Design the screw that locks a camera's focus by hand. Datum: the outer face of the strap it bears on.

Behind that face come 6 mm of strap with a 6.6 mm hole, then a 7 mm housing wall with a 10 mm high slot. After that comes an acetal slide with an M6 thread, 14 mm deep. Tightening must squeeze strap and slide onto the wall hard enough that 20 N along the wall moves nothing; reckon on a friction of 0.2 at both faces.

A 4 mm steel cross pin, 26 mm long, will be fixed in your part for the fingers, which give about 20 N at each end. Half a turn should free it. It lives in cleanroom air and is wiped with isopropanol. Sixty a year are wanted.

Fingers on the pin make 20 N x 26 mm = 0.52 Nm. With friction in the thread and under the shoulder that pulls about 290 N, and two faces at 0.2 hold about 115 N, well over the 20 asked.

The stem carries that pull: 290 N on the 20 mm² of an M6 thread is 14 MPa. PEEK takes it easily and stands the isopropanol. I turn the knob from bar in one piece.

The stem is 25 mm long. Strap and wall use 13, so 12 mm engage in the slide, two diameters, and the tip stays 2 mm off the bottom of the thread. The first 6 mm under the shoulder are plain, where the stem only passes the strap.

The head is 14 mm across and 11 long, with a 2 mm radius on top. Its cross hole is 3.95 mm, for a press fit on the 4 mm pin, 6 mm above the shoulder.

The model, in CadQuery:

```python
"""Clamp knob."""

import cadquery as cq

KNOB_D = 14
KNOB_L = 11
KNOB_R = 2
STEM_L = 25
TOMMY_AT = 6
TOMMY_D = 4
TOMMY_TIGHT = 0.05

knob = (
    cq.Workplane("XY")
    .circle(KNOB_D / 2)
    .extrude(KNOB_L)
    .faces(">Z")
    .edges()
    .fillet(KNOB_R)
)

stem = (
    cq.Workplane("XY")
    .circle(3)  # M6
    .extrude(-STEM_L)
    .faces("<Z")
    .edges()
    .chamfer(0.7)
)

tommy_hole = (
    cq.Workplane("XZ")
    .center(0, TOMMY_AT)
    .circle((TOMMY_D - TOMMY_TIGHT) / 2)
    .extrude(KNOB_D, both=True)
)

result = knob.union(stem).cut(tommy_hole)
```
